A litter box rides on a vehicle's lifting platform. Two of these parts under the box catch pins on the lift's levers, so that the box can't jump off.

Datum: the pin's centre with the box fully raised; x forward, z up.
- The pin is 12 mm across and 30 mm long, between a lever and an 18 mm head.
- The part hangs from a 40 mm square tube, whose rear face is at x = 114, from z = 60 to 100.
- As the box rises by its last 72 mm, the pin comes in from (31, -45), and ends along a 45 degree line. It must not touch on the way.
- The box may rise by less than 12 mm before the pin holds it. Up to there two cones under the tube, in holes in the platform with 1 mm play all round, keep the box from sliding. The platform's top is at z = 60.
- Holding force 0.75 kN.
- With the box set down, the vehicle's deck passes at z = -47.
- Wet litter and washing down. 200 a year.

The pin's path gives the throat its shape: a right-angled V that opens forward, with its lower flank at 45 degrees, along the pin's last movement. Both flanks lie 11 mm from the pin's centre, which leaves 5 mm all round. If the box jumps, the lower flank meets the pin after 5 x √2 = 7 mm. Its slope then pushes the box rearward, with up to 0.75 kN at each hook, until the cones stop it after their 1 mm of play. So the box is held after 8 mm, well inside the 12 allowed.

The lip under the pin ends at x = 8, so the pin passes in front of it on the way in. The lowest edge is at z = -33, 14 mm above the passing deck.

From the throat an arm 30 mm deep runs forward to the tube's rear face, where it is welded. Even if the whole 0.75 kN pulled straight down, 122 mm from the weld, it would give 92 N m on 8 x 30²/6 = 1,200 mm³, or 76 MPa.

It is laser cut from 8 mm stainless 304, which stands wet litter, and leaves 11 mm to the lever and to the pin's head.

CAD program (build123d, mm):

```python
"""Lock hook."""

import math
from functools import cache
from build123d import *

BEARER = (40, 40, 3)
PLATFORM_Z = 700
LIFT_STROKE = 140
LEVER_PIVOT = (-200, 470)
ROLLER_AT = (50, 575)
LEVER_L = 440
ROLLER_ARM = math.dist(LEVER_PIVOT, ROLLER_AT)
LEVER_UP, LEVER_DOWN = (math.degrees(math.asin((ROLLER_AT[1] - LEVER_PIVOT[1] - drop) / ROLLER_ARM)) for drop in (0, LIFT_STROKE))
HOOK_T = 8
HOOK_BACK = 38
HOOK_LIP = 8
HOOK_LOW = 33
HOOK_CLEAR = 5
LOCK_PIN_D = 12
BOX_BEARER_X = (-170, 340)


def outline(corners, grow=0):
    """A face through (u, v) or (u, v, corner radius), grown all round by `grow`."""
    spots = [Vector(c[0], c[1]) for c in corners]
    hand = math.copysign(1, sum(a.cross(b).Z for a, b in zip(spots, spots[1:] + spots[:1])))
    stops = []
    for k, corner in enumerate(corners):
        into, out = (spots[k] - spots[k - 1]).normalized(), (spots[(k + 1) % len(spots)] - spots[k]).normalized()
        turn = math.atan2(into.cross(out).Z, into.dot(out)) * hand
        outward = (into + out).normalized().cross(Vector(0, 0, hand))
        tip = spots[k] + outward * grow / math.cos(turn / 2)
        r = corner[2] + grow * math.copysign(1, turn) if len(corner) > 2 else 0
        reach = r * abs(math.tan(turn / 2))
        stops.append((tip - into * reach, tip - outward * math.copysign(r, turn) * (1 / math.cos(turn / 2) - 1), tip + out * reach) if r > 0 else (tip,))
    edges = []
    for before, here in zip(stops[-1:] + stops, stops):
        edges += [Edge.make_line(before[-1], here[0])] if (before[-1] - here[0]).length > 1e-6 else []
        edges += [Edge.make_three_point_arc(*here)] if len(here) > 1 else []
    face = Face(Wire(edges))
    return face if face.normal_at().Z > 0 else -face


def bore(d, places, reach=10):
    """Holes in the piece being built, along z of each place and `reach` to either side."""
    add([place * Solid.make_cylinder(d / 2, 2 * reach, Plane.XY.offset(-reach)) for place in places], mode=Mode.SUBTRACT)


def plate(face, t, *holes):
    """A flat piece on z = 0, with holes given as (diameter, places)."""
    with BuildPart() as flat:
        extrude(face, amount=t, dir=(0, 0, 1))
        for d, places in holes:
            bore(d, places, t + 1)
    return flat.part


LEVER = Pos(LEVER_PIVOT[0], 0, LEVER_PIVOT[1])
TIP = Pos((LEVER * Rot(0, -LEVER_UP, 0) * Pos(LEVER_L, 0, 0)).position)


@cache
def make_lock_hook():
    """Hangs from the box's front bearer, the square tube. Drawn lying flat: the origin is the pin's centre with the box fully raised, x runs forward,
    y is the brief's z, and the thickness runs along z. As the levers lift the box their pins run up into its throat at about 45 degrees,
    at least 4.6 off it all the way and HOOK_CLEAR at the end, and then keep the box's cones from rising out of their holes in the platform."""
    x, z, r = BOX_BEARER_X[1] - BEARER[0] / 2 - TIP.position.X, PLATFORM_Z + 5 - TIP.position.Z, LOCK_PIN_D / 2 + HOOK_CLEAR
    throat = r * math.sqrt(2)
    return plate(outline([(x, z), (x, z + 30), (-HOOK_BACK, z + 30, 25), (-HOOK_BACK, -HOOK_LOW, 15), (HOOK_LIP, -HOOK_LOW, 4), (HOOK_LIP, -throat - HOOK_LIP, 10),
                          (-throat, 0, r), (z - throat, z, 15)]), HOOK_T)


result = make_lock_hook()
```
